Two of these face each other in a capacitive position sensor, each holding a round electrode and shielding it from stray fields. Taking the electrode's axis and the measuring face as datum, the electrode is 5.1 mm in diameter and 1.5 mm deep with a thin stem to the rear, and sits on an insulating bush with a flange 5.1 mm in diameter and 1 mm thick and a shank of 3.96 mm. One of the two electrodes also carries a plate 7.6 mm in diameter and 0.5 mm thick, which stands 0.2 mm in front of the measuring face and must not touch it. The part is located by a shoulder 3.5 mm behind the measuring face and a flat seat 4 mm above the axis, into which two M1.6 × 8 screws, 11 mm apart and with 3 mm heads, enter 2.5 mm from below. There is 17.6 mm of room across and 5 mm below the axis. At two per sensor, 1,200 are needed a year.

The sensor reads nanometres, so the guard must sit square and stay there. It is a plate of aluminium 7075-T6, milled and then lapped, 3.5 mm thick so that its back meets the shoulder when its face is in the measuring plane.

A stepped hole takes the electrode and its bush: 5.5 mm in diameter and 2.5 mm deep, then 4 mm right through. The step carries the bush's flange, and a ring gap of 0.2 mm insulates the electrode. At least 1 mm of metal is left around it as the shield.

The middle is 7.6 mm wide and 8 mm high. Two ears widen the plate to 15 mm and are only 5.5 mm high, so the 8 mm screws enter the seat by 2.5 mm and their heads lie beside the middle part.

CAD program (CadQuery, mm):

```python
"""Sensor guard."""

import cadquery as cq

GUARD_W, GUARD_H, GUARD_T, BOSS_W, EAR_H = 15, 8, 3.5, 7.6, 5.5
GUARD_PITCH, GUARD_HOLE = 11, 1.8
CUP_D = 5.5
CUP_NECK = 4
CUP_FLANGE = 1
ELECTRODE_T = 1.5

ears = (
    cq.Workplane("XZ")
    .center(0, (GUARD_H - EAR_H) / 2)
    .rect(GUARD_W, EAR_H)
    .extrude(-GUARD_T)
)

guard = (
    cq.Workplane("XZ")
    .rect(BOSS_W, GUARD_H)
    .extrude(-GUARD_T)
    .union(ears)
    .pushPoints([(0, 0)])
    .cboreHole(CUP_NECK, CUP_D, ELECTRODE_T + CUP_FLANGE)
    .copyWorkplane(cq.Workplane("XY", origin=(0, GUARD_T / 2, GUARD_H / 2)))
    .rarray(GUARD_PITCH, 1, 2, 1)
    .hole(GUARD_HOLE)
)

result = guard
```
